- Anchor for the steadying cord of a catch net on a ball launcher's column.
- Column: anodised aluminium tube, 45 mm outside, 1.5 mm wall, upright. The tube may not be drilled here, because balls travel inside it.
- It is slid on from the tube's upper end during assembly, then set to height and direction.
- The cord is up to 5 mm thick, looped round the bracket on the table side. It pulls with up to 20 N in any direction and must not slip off outward.
- Indoors, in sight; users may re-set it with hand tools.
- 3,000 a year.

With no hole allowed in the tube, the bracket has to hold by friction. I use a slit ring whose two ears are drawn together by an M4 screw and nut. At a ring tension of only 100 N and a friction of 0.2, it holds 2π × 0.2 × 100 = 126 N along the tube, six times the cord's pull. A sideways pull acts on the ears about 30 mm from the axis and turns the ring with 20 × 30 = 600 N mm; friction resists with 126 × 22.5 = 2,835 N mm, 4.7 times as much.

Glass-filled nylon keeps its tension better than plain plastic. The mould parts at mid-height, so the bore is 44.92 mm there and widens to 45.2 mm at both ends. It grips at the middle and slides on easily.

The ears reach 48 mm from the axis. The screw sits 36.7 mm out, which leaves about 7 mm between ring and screw head for the cord. Head and nut stand out on either side to keep the loop from sliding off. For that, both must reach past the middle of the cord, 2.5 mm from the ear. The nut is 3.2 mm high. The screw is an M4 × 16 cap screw, whose straight-sided head is 4 mm high and 7 mm across; a button head is domed and only 2.2 mm high, less than half the cord's thickness, so the cord could ride over it. The ring is 28 mm high and 3.8 mm thick, and the slit is 3 mm wide.

The model, in FreeCAD:

```python
"""Net bracket."""

import math
import FreeCAD as App
import Part
from FreeCAD import Vector

RIB_DRAFT = 0.6
CLEAR_4 = 4.5
TUBE_D = 45
BRACKET_H = 28
BRACKET_REACH = 48
BRACKET_GAP = 3


def oblong(x0, x1, y0, y1, r, z):
    """The outline of a rectangle with rounded corners, at height z."""
    k = r * (1 - math.sqrt(0.5))
    edges = [
        Part.LineSegment(Vector(x0 + r, y0, z), Vector(x1 - r, y0, z)),
        Part.Arc(Vector(x1 - r, y0, z), Vector(x1 - k, y0 + k, z), Vector(x1, y0 + r, z)),
        Part.LineSegment(Vector(x1, y0 + r, z), Vector(x1, y1 - r, z)),
        Part.Arc(Vector(x1, y1 - r, z), Vector(x1 - k, y1 - k, z), Vector(x1 - r, y1, z)),
        Part.LineSegment(Vector(x1 - r, y1, z), Vector(x0 + r, y1, z)),
        Part.Arc(Vector(x0 + r, y1, z), Vector(x0 + k, y1 - k, z), Vector(x0, y1 - r, z)),
        Part.LineSegment(Vector(x0, y1 - r, z), Vector(x0, y0 + r, z)),
        Part.Arc(Vector(x0, y0 + r, z), Vector(x0 + k, y0 + k, z), Vector(x0 + r, y0, z)),
    ]
    return Part.Wire([e.toShape() for e in edges])


def clamp_ring(bore, height, reach, gap, drilled):
    """A slit ring whose two ears, toward -y, an M4 screw and nut draw together."""
    screw = -(reach + bore / 2 + 3) / 2
    half = height / 2
    inset = half * math.tan(math.radians(RIB_DRAFT))

    # Upper half: every face drafts away from the middle plane
    outer = bore / 2 + 3.8
    ring = Part.makeCone(outer, outer - inset, half)
    x, y0, y1 = gap / 2 + 4.2, -reach, -bore / 2 + 3
    ears = Part.makeLoft([
        oblong(-x, x, y0, y1, 2, 0),
        oblong(-x + inset, x - inset, y0 + inset, y1 - inset, 2 - inset, half),
    ], True, True)
    ring = ring.fuse(ears).removeSplitter()

    hole = Part.makeCone(bore / 2, bore / 2 + inset, half)
    wide = gap / 2 + 0.15
    narrow = wide - inset
    y = -reach - 5
    slit = Part.Face(Part.makePolygon([
        Vector(-narrow, y, 0),
        Vector(narrow, y, 0),
        Vector(wide, y, half),
        Vector(-wide, y, half),
        Vector(-narrow, y, 0),
    ])).extrude(Vector(0, -y, 0))
    ring = ring.cut(hole).cut(slit)

    ring = ring.fuse(ring.mirror(Vector(0, 0, 0), Vector(0, 0, 1))).removeSplitter()
    if drilled:
        ring = ring.cut(Part.makeCylinder(CLEAR_4 / 2, 40, Vector(-20, screw, 0), Vector(1, 0, 0)))
    return ring


NET_BRACKET = (TUBE_D - 0.08, BRACKET_H, BRACKET_REACH, BRACKET_GAP)
drilled = True  # for an M4 x 16 cap screw: its high head keeps the cord on

result = clamp_ring(*NET_BRACKET, drilled)
Part.show(result)
```
